A valve actuator's spindle travels 18 mm and must not turn, although its nut puts up to 1.6 Nm on it; the bridge passes this torque to two fixed legs and pushes position markers along one of them. It sits round the spindle's 6.5 mm end, between a 12 mm shoulder and, 2.65 mm lower, the top of a steel core pinned to the spindle, 10 mm thick and 25 mm wide, in a plastic cage whose top has free notches 22.6 mm long and 1.7 mm deep along both flanks of the core, out to y = ±6.5 mm. From the spindle's axis, the legs' rails are 6 mm wide and reach from x = ±25.5 to ±29.5, the marker clips reach in to x = -23.7, and a locking slide round the core, 33.4 mm wide, needs the 11.5 mm below the core's top and is stopped at that level. It works in dust and splashes at 0 to 50 °C; 50,000 a year.

The bridge takes torque and should take no thrust. Its hub is 2.5 mm high in the 2.65 mm gap, so none of the valve's force passes through it.

Two ribs, 22 mm long, reach 1.5 mm down beside the core and turn with it. The body is an upturned U whose sides stand at least 35 mm apart, so the locking slide moves freely inside and stops under the roof.

An arm on each side ends in a fork round the rail. Each rail sees 1,600 / (2 × 27.5) = 29 N. That bends a tine, 3.75 mm wide and 4 mm high, with 29 × 4.4 / 9.4 = 14 MPa. The slots are 6.5 mm wide. Their 0.5 mm of play lets the spindle turn by about 1°, and the ribs' 0.1 mm beside each flank of the core by 1° more. With the thread's lead of 2 mm, these 2° move it by 0.01 mm, too little to matter for its position.

I mould it in polyamide with 30% glass, which is stiff and slides on the rails. The arms' flat upper and lower faces push the markers.

CAD program (build123d, mm):

```python
"""Bridge. The spindle's axis is at x = y = 0, and the top of the core and its cage at z = CAGE_TOP."""

from math import radians, tan
from build123d import *

RAIL_X = 25.5
RAIL_Y = 3
CAGE_Y = 6.5
CAGE_TOP = 15.3
ARM_UNDER = 5.5
ARM_TOP = 9.5
BRIDGE_TOP = 17.8
CORE_Y = 5
CORE_BORE = 6.5
RIB_X = 11
RIB_HEIGHT = 1.5
CUT = Mode.SUBTRACT


def rect(x0, x1, y0, y1, r=0):
    return [(x0, y0, r), (x1, y0, r), (x1, y1, r), (x0, y1, r)]


def both_sides(half):
    return half + [(-x, *rest) for x, *rest in reversed(half)]


def outline(corners):
    with BuildSketch() as sketch:
        Polygon(*[c[:2] for c in corners], align=None)
        for x, y, *r in corners:
            if any(r):
                fillet(sketch.vertices().sort_by_distance((x, y, 0))[0], r[0])
    return sketch.face()


def pad(corners, start, end, draft=0, mode=Mode.ADD, plane=Plane.XY):
    """An outline extruded from start to end along the plane's normal; it narrows by the draft on its way."""
    way = plane.z_dir * (end - start)
    solid = Solid.extrude(plane.offset(start) * outline(corners), way)
    if draft:
        sides = [f for f in solid.faces() if abs(f.normal_at().dot(plane.z_dir)) < 0.5]
        solid = solid.draft(sides, Plane(plane.offset(start).origin, z_dir=way), draft)
    add(solid, mode=mode)


def turned(profile, places=((0, 0),), mode=Mode.ADD):
    """A profile of (diameter, z), revolved about an upright axis at each place."""
    corners = [(0, profile[0][1]), *[(d / 2, *rest) for d, *rest in profile], (0, profile[-1][1])]
    solid = Solid.revolve(Plane.XZ * outline(corners), 360, Axis.Z)
    with Locations(*places):
        add(solid, mode=mode)


def boss(d, start, end, places=((0, 0),), draft=0, mode=Mode.ADD):
    turned([(d, start), (d - 2 * abs(end - start) * tan(radians(draft)), end)], places, mode)


def hole(d, start, end, places=((0, 0),), draft=0):
    boss(d, start, end, places, draft, CUT)


TUNNEL, BRIDGE_SLOTS_X = both_sides([(18.2, ARM_UNDER), (17.6, CAGE_TOP)]), (12.5, 16)

deck = BRIDGE_TOP - 0.5
with BuildPart() as part:
    pad(rect(-22.3, 22.3, -7, 7, 1), ARM_UNDER, deck, 0.5)
    fillet(part.faces().sort_by(Axis.Z)[-1].edges(), 0.7)
    pad(rect(-30, 30, -7, 7, 2), ARM_UNDER, ARM_TOP, 0.5)
    pad(TUNNEL, -8, 8, 0, CUT, Plane.XZ)
    turned([(19, CAGE_TOP), (19, deck), (16, deck), (15.5, BRIDGE_TOP)])
    hole(CORE_BORE + 0.2, CAGE_TOP, BRIDGE_TOP)
    with PolarLocations(0, 2):
        pad(rect(RAIL_X - 0.4, 32, -RAIL_Y - 0.25, RAIL_Y + 0.25), ARM_UNDER, ARM_TOP, -0.5, CUT)  # forks on the rails keep the spindle from turning
        pad(rect(19, 22, -2, 2), ARM_UNDER, ARM_UNDER - 2.5, 5)
        for x in BRIDGE_SLOTS_X:
            pad(rect(x - 0.7, x + 0.7, -3.5, 3.5), deck, deck - 0.7, 3, CUT)
        pad(rect(-RIB_X, RIB_X, CORE_Y + 0.1, CAGE_Y), CAGE_TOP, CAGE_TOP - RIB_HEIGHT)  # ribs key it to the core

result = part.part
```
